Through a 23 mm sight hole in its cover, a ship's draw-out breaker shows whether it is connected, in test or disconnected; the sliding flag behind the hole, 1,000 a year, also works a switch that permits closing in the first two positions only. Measured from the lower of two 8 mm guide studs, which stand 100 mm apart in height and carry the flag 21 mm inside the left side plate, the hole's centre is 114 mm up and 36 mm inside that plate, and the cover's back is 58.5 mm in front. A 4 mm crank pin, 35 to 38 mm behind the studs, rises from −53 mm at connected through −37 to −21 mm at disconnected; the switch's 4.8 mm roller presses from behind at 69 mm up, and must reach 7.5 mm behind the studs' axes to permit closing, but be held at 10 mm everywhere else.

One folded sheet links four places: a cheek beside the side plate takes studs, crank pin and switch, and a face turned at right angles stands 1.5 mm behind the cover. The loads are light, so it is 1.9 mm aluminium, engraved and cut by laser, folded and anodised.

Two upright slots, 8.2 mm wide, let it rise the pin's 32 mm and run on for 1 mm at each end, so that the racking gear's own stops end the travel. Slots that ended with the pin's travel would stop the flag too soon: with 0.1 mm of play at the studs and 0.1 mm at the pin, a crank that swings 0.2 mm too far would strain it. The pin swings on an arc, so its own slot lies level and lets it wander 3.4 mm.

One, two or three engraved strokes stand 16 mm apart in height. They are 7 mm high, so the next field begins 12.5 mm from the hole's centre, beyond its 11.5 mm radius, and in each position only one is seen. The face is 58 mm high and fills the hole throughout the travel. Bare grooves 0.4 mm wide in the face's own dark anodising could hardly be read through the hole, so the strokes are filled with white paint after anodising.

Two notches in the back edge, also 16 mm apart and 2.5 mm deep, let the roller in at connected and at test. They widen from 3 to 9 mm, so that it climbs out again.

The model, in CadQuery:

```python
"""Position flag. Two notches in its back edge let the interlock switch make the closing circuit at connected and at test.

Drawn at connected. x = 0 is the breaker's middle, y runs rearward from the cover's front, z up from the cradle's underside:
the lower stud's axis lies at y = 60, z = 135, and the left side plate's inner face at x = -151.
"""

from math import asin, cos, degrees, radians, sin
import cadquery as cq

BOX_T = 1.9
SIGHT_HOLE = (-115, 249)
TICK = (2.2, 0.4, 0.3)
RACK_SHAFT = (135, 98)
RACK_CRANK = 76
RACK_TRAVEL = 60
RACK_LEAN = 10
SLIDE_X, SLIDE_Y, SLIDE_W, SLIDE_FACE_Y, SLIDE_STUD_Z = 130, 60, 20, 3, (135, 235)
POSITION_ARM = 40
POSITION_MARK = 7
POSITION_NOTCH_Z = 204
POSITION_NOTCH = (2.5, 3, 9)
SLOT_SPARE = 1  # at each end of the stud slots, so that the racking gear's own stops end the travel


def polar(r, angle, centre=(0, 0)):
    return centre[0] + r * cos(radians(angle)), centre[1] + r * sin(radians(angle))


RACK_SWING = degrees(asin(RACK_TRAVEL / 2 / RACK_CRANK / cos(radians(RACK_LEAN))))
POSITION_PIN = polar(POSITION_ARM, 180 + RACK_SWING, RACK_SHAFT)
POSITION_TRAVEL = round(2 * POSITION_ARM * sin(radians(RACK_SWING)), 2)


def position_marks():
    """One, two or three strokes stand in the sight hole: connected, test, disconnected."""
    x, z = SIGHT_HOLE
    return [(x + 4 * k - 2 * field, z - field * POSITION_TRAVEL / 2) for field in range(3) for k in range(field + 1)]


deep, floor, mouth = POSITION_NOTCH
(y, z), front, back = POSITION_PIN, SLIDE_Y - SLIDE_W / 2, SLIDE_Y + SLIDE_W / 2

# Bent face behind the lower cover; the inside radius is one thickness
bend_x, bend_y = -SLIDE_X + 2 * BOX_T, SLIDE_FACE_Y + 2 * BOX_T
face = (
    cq.Workplane("XY", origin=(0, 0, SIGHT_HOLE[1] - POSITION_TRAVEL - 13))
    .moveTo(-101, SLIDE_FACE_Y)
    .lineTo(bend_x, SLIDE_FACE_Y)
    .tangentArcPoint((-SLIDE_X, bend_y), relative=False)
    .lineTo(-SLIDE_X, 18)
    .lineTo(-SLIDE_X + BOX_T, 18)
    .lineTo(-SLIDE_X + BOX_T, bend_y)
    .tangentArcPoint((bend_x, SLIDE_FACE_Y + BOX_T), relative=False)
    .lineTo(-101, SLIDE_FACE_Y + BOX_T)
    .close()
    .extrude(POSITION_TRAVEL + 26)
)

# Cheek that rises and falls on two studs
side = cq.Workplane("YZ", origin=(-SLIDE_X, 0, 0))
cheek = (
    side.polyline([
        (18, 224), (front, 224), (front, z - 7), (y + 6, z - 7),
        (y + 6, z + 9), (back, z + 16), (back, 246), (18, 246),
    ])
    .close()
    .extrude(BOX_T)
    .edges("|X")
    .filter(lambda e: front - 1 < e.Center().y < back + 1)
    .fillet(5)
    .edges("|X and >Y")
    .fillet(3)
)

stud_slots = (
    side.pushPoints([(SLIDE_Y, stud_z - POSITION_TRAVEL / 2) for stud_z in SLIDE_STUD_Z])
    .slot2D(POSITION_TRAVEL + 2 * SLOT_SPARE + 8.2, 8.2, 90)
    .extrude(BOX_T)
)
slot_start, slot_end = RACK_SHAFT[0] - POSITION_ARM - 1, y + 1
pin_slot = (
    side.center((slot_start + slot_end) / 2, z)
    .slot2D(slot_end - slot_start + 4.2, 4.2)
    .extrude(BOX_T)
)
cheek = cheek.cut(stud_slots).cut(pin_slot)

for at in (POSITION_NOTCH_Z, POSITION_NOTCH_Z - POSITION_TRAVEL / 2):
    notch = (
        side.polyline([
            (back, at - mouth / 2), (back, at + mouth / 2),
            (back - deep, at + floor / 2), (back - deep, at - floor / 2),
        ])
        .close()
        .extrude(BOX_T)
    )
    cheek = cheek.cut(notch)

# Strokes, filled with white paint after anodising
marks = (
    cq.Workplane("XZ", origin=(0, SLIDE_FACE_Y, 0))
    .pushPoints(position_marks())
    .rect(TICK[1], POSITION_MARK)
    .extrude(-TICK[2])
)

result = face.union(cheek).cut(marks)
```
